- Keeps dust and splashes (IP64) out of a servo motor's encoder room, under a lid that is opened for service.
- Seat: a ring-shaped recess, 58.6 outside, 1.35 deep, whose floor starts at 51.5.
- Lid: flat aluminium, 2 thick, held by three M3 screws on a 63 circle. It comes down metal to metal on the face round the recess.
- It must not bow the lid between the screws, nor fall out when the lid is off.
- Heat: up to 120 °C for long periods.
- 3,000 a year.

With only three screws on a thin lid, the seal has to be soft. Closed-cell silicone sponge is, stands 120 °C and does not soak up water. It comes as self-adhesive sheet, so the ring stays in its recess when the lid is off. A steel-rule die cuts it.

The thickness is 2 mm in a recess of 1.35 mm. The closed lid squeezes it by 0.65 mm, or 32%, however hard the screws are tightened.

The outside is 58 mm, which leaves 0.6 mm of play for sticking it in by hand. The bore is 51.8 mm, just clear of the floor's inner edge, so a centred ring is supported over its full 3.1 mm of width.

CAD program (FreeCAD, mm):

```python
"""Lid gasket."""

import FreeCAD as App
import Part
from FreeCAD import Vector

GASKET_D = 58
GASKET_BORE = 51.8
GASKET_T = 2

gasket = Part.makeCylinder(GASKET_D / 2, GASKET_T)
gasket = gasket.cut(Part.makeCylinder(GASKET_BORE / 2, GASKET_T))

result = gasket
Part.show(result)
```
